Four rods carry the optics inside a vacuum chamber. At each end, one bracket must hold the rods and rest on a support. Distances along the light are from the chamber's centre, heights from the optical axis.

- Rods: 5.97 diameter on a 60 mm square, locked so that they cannot slide.
- A sliding plate, 71.1 square, has its outer face at 63.7 and needs 0.5 more outwards.
- Support: a post starting at 74.2 with a saddle 22.1 wide and 10 long, its floor 31.5 below the axis. Two M3 threads in the floor, 13 apart, lie at 77.2; their screws are driven from above.
- Light 48.3 across passes through the middle.
- The assembled cage, locking parts included, is lowered through a round opening of radius 81.5.
- Load: 250 N downwards. Black, no trapped gas, bake at 120 °C.
- 100 a year.

Between the plate's travel and the post there are 10 mm, from 64.2 to 74.2. The bracket takes 9.5 of them, from 64.5 to 74. It is a 72 mm square of 6061, milled and black anodised, with a 50 mm opening for the light and reamed 6 mm holes for the rods.

A tongue on the back, 22 wide, 4 thick and 6 long, lies in the saddle, with two 3.4 holes for the screws from above. If all 250 N acts on its tip, the root sees 1,500/59 = 25 MPa.

The round opening shapes the rest. Square back corners would reach a radius of 82.3 and jam, so they are bevelled and reach 80.8. Each rod is locked by an M3 screw whose hole opens into the rod hole and traps no gas. The upper two enter from above at mid-thickness. The lower two enter from the sides, only 3 from the front face: at mid-thickness, the heads of 4 mm long screws would stand at about 82.

The model, in build123d:

```python
"""End bracket. Holds the four rods; the tongue on its back lies in the post's saddle.
z = 0 is the front face, 64.5 from the chamber's centre, and z runs outwards along the light; y is up from the optical axis."""

from collections import namedtuple
from math import radians, tan
from build123d import *

Thread = namedtuple("Thread", "d pitch core clear")
M3 = Thread(3, 0.5, 2.5, 3.4)
CAGE_PITCH = 60
ROD_HOLE = 6
BRACKET_W = 72
BRACKET_T = 9.5
BRACKET_BORE = 50
BRACKET_BEVEL, BRACKET_BEVEL_ANGLE = 3.5, 30  # lets the back corners pass the round opening
TONGUE_W, TONGUE_T, TONGUE_L = 22, 4, 6  # low on each bracket's back
SIDE_SCREW_Z = 3
SADDLE_DROP = 31.5
POST_SCREW_PITCH = 13
POST_SCREW_BACK = 3.2
ON_BASE = (Align.CENTER, Align.CENTER, Align.MIN)


def section(*points):
    """A closed outline of (x, z) in the XZ plane."""
    with BuildSketch(Plane.XZ) as outline:
        with BuildLine():
            Polyline(*points, close=True)
        make_face()
    return outline.sketch


LOCK_SCREW_AXES = [Pos(side * CAGE_PITCH / 2, CAGE_PITCH / 2, BRACKET_T / 2) * Rot(-90, 0, 0) for side in (-1, 1)]
LOCK_SCREW_AXES += [Pos(side * CAGE_PITCH / 2, -CAGE_PITCH / 2, SIDE_SCREW_Z) * Rot(0, side * 90, 0) for side in (-1, 1)]
TONGUE_HOLES = [Pos(side * POST_SCREW_PITCH / 2, TONGUE_T - SADDLE_DROP, BRACKET_T + POST_SCREW_BACK) * Rot(-90, 0, 0) for side in (-1, 1)]

half, across, along = BRACKET_W / 2, BRACKET_BEVEL, BRACKET_BEVEL * tan(radians(BRACKET_BEVEL_ANGLE))
with BuildPart() as bracket:
    plan = section((-half, 0), (half, 0), (half, BRACKET_T - along), (half - across, BRACKET_T), (across - half, BRACKET_T), (-half, BRACKET_T - along))
    extrude(plan, half, both=True)
    Hole(BRACKET_BORE / 2)
    with GridLocations(CAGE_PITCH, CAGE_PITCH, 2, 2):
        Hole(ROD_HOLE / 2)
    with Locations((0, -SADDLE_DROP, BRACKET_T)):
        Box(TONGUE_W, TONGUE_T, TONGUE_L, align=(Align.CENTER, Align.MIN, Align.MIN))
    with Locations(*TONGUE_HOLES):
        Hole(M3.clear / 2)
    with Locations(*LOCK_SCREW_AXES):
        Cylinder(M3.d / 2, half - CAGE_PITCH / 2, align=ON_BASE, mode=Mode.SUBTRACT)

result = bracket.part
```
